A servo must hold its arm when the power is off, and this worm on the motor shaft does the holding.

- Motor shaft: knurled, 3.17 mm, ending 16 mm from the motor's face. A fixed boss takes up the first 4.5 mm. The shaft's rear end stands 1.5 mm out of the motor, and rests on an anvil when the worm is pressed on.
- Wheel: 27 teeth, module 0.5, tip diameter 14.5 mm, right-handed. Its axis crosses at 90°, 12.4 mm from the motor's face and 10.02 mm from the motor shaft.
- One turn of the shaft moves the wheel by one tooth.
- The wheel must not drive the motor at rest, with a greased friction of 0.08.
- Peak wheel torque 0.64 N·m; speed 4,500 rpm.
- The worm passes through a 13 mm hole with the motor.
- 3,000 a year.

Locking fixes the lead angle. With one start and module 0.5, a pitch diameter of 6.5 mm gives 4.4°, which locks from a friction of 0.073. A 5 mm worm would have 5.7° and need about 0.094, so it would run back, and its wall over the shaft would be only 0.3 mm. Here 1 mm remains under the thread.

The worm is 11 mm long. It starts 0.5 mm clear of the motor's boss and ends flush with the shaft's tip, so a flat ram can press it home and stop there. The thread takes 8 mm, about the length over which the wheel's teeth dip into it. The other 3 mm is a 5.1 mm hub, below the thread's root, so the tool runs out freely.

Sliding contact at 4,500 rpm asks for hard, smooth flanks: 16MnCr5, turned and threaded, case-hardened, then polished in a barrel. The bore is ground to 3.16 mm through the hard layer, so the shaft's knurl grips soft steel.

The part in FreeCAD (millimetres):

```python
"""Worm. Its z is the motor shaft's axis, from the hub's end, 5 mm in front of the motor's face; the wheel lies on -x."""

import math
import FreeCAD as App
import Part
from FreeCAD import Vector

CASE_L = 58
FREE_END = -20  # the gear case's far end, from the servo's output shaft; so are MOTOR_END, the motor's face, and FIRST_X, the wheel's axis
MOTOR_END = FREE_END + CASE_L
PRESSURE_ANGLE = 20
BACKLASH = 0.04
WORM_MODULE = 0.5
WORM_D = 6.5
WORM_ANGLE = math.degrees(math.asin(WORM_MODULE / WORM_D))  # 4.4 degrees: it locks from a friction of 0.073
WORM_LEAD = math.pi * WORM_MODULE / math.cos(math.radians(WORM_ANGLE))
WORM_OD, WORM_ROOT = WORM_D + 2 * WORM_MODULE, WORM_D - 2.5 * WORM_MODULE
WORM_GROOVE = WORM_LEAD / 2 + BACKLASH - 2.5 * WORM_MODULE * math.tan(math.radians(PRESSURE_ANGLE))  # width at the root
WORM_L, WORM_HUB_D, WORM_HUB_L, WORM_BORE, WORM_START = 11, 5.1, 3, 3.16, 5
BORE_CHAMFER = 0.2
FIRST_X = 25.6


def slope(degrees):
    return math.tan(math.radians(degrees))


def section(outline):
    """A closed wire in the XZ plane from (radius, z) corners."""
    points = [Vector(r, 0, z) for r, z in outline]
    return Part.makePolygon(points + points[:1])


def turned(outline):
    """A solid of revolution about z from (radius, z) corners."""
    return Part.Face(section(outline)).revolve(Vector(0, 0, 0), Vector(0, 0, 1), 360)


def gear_bore(d, length):
    """A bore above z = 0, chamfered at both ends."""
    mouth = d / 2 + BORE_CHAMFER
    return turned([(0, 0), (mouth, 0), (d / 2, BORE_CHAMFER), (d / 2, length - BORE_CHAMFER), (mouth, length), (0, length)])


WORM_MESH = MOTOR_END - FIRST_X - WORM_START  # along the worm, where a groove faces the wheel
WORM_CHAMFER = 0.6
WORM_BLANK = [(0, 0), (WORM_HUB_D / 2, 0), (WORM_HUB_D / 2, WORM_HUB_L), (WORM_OD / 2, WORM_HUB_L),
              (WORM_OD / 2, WORM_L - WORM_CHAMFER), (WORM_OD / 2 - WORM_CHAMFER, WORM_L), (0, WORM_L)]

outer = WORM_OD / 2 + 0.1
mouth = WORM_GROOVE / 2 + (outer - WORM_ROOT / 2) * slope(PRESSURE_ANGLE)
# one turn, right-handed
path = Part.Wire(Part.makeHelix(WORM_LEAD, WORM_LEAD, WORM_D / 2).Edges)
profile = section([(WORM_ROOT / 2, -WORM_GROOVE / 2), (outer, -mouth), (outer, mouth), (WORM_ROOT / 2, WORM_GROOVE / 2)])
groove = path.makePipeShell([profile], True, True)

worm = turned(WORM_BLANK)
for turn in range(-4, 3):
    worm = worm.cut(groove.translated(Vector(0, 0, WORM_MESH + (turn + 0.5) * WORM_LEAD)))
worm = worm.cut(gear_bore(WORM_BORE, WORM_L))  # soft, and 0.01 tight on the motor's knurled shaft

result = worm
Part.show(result)
```
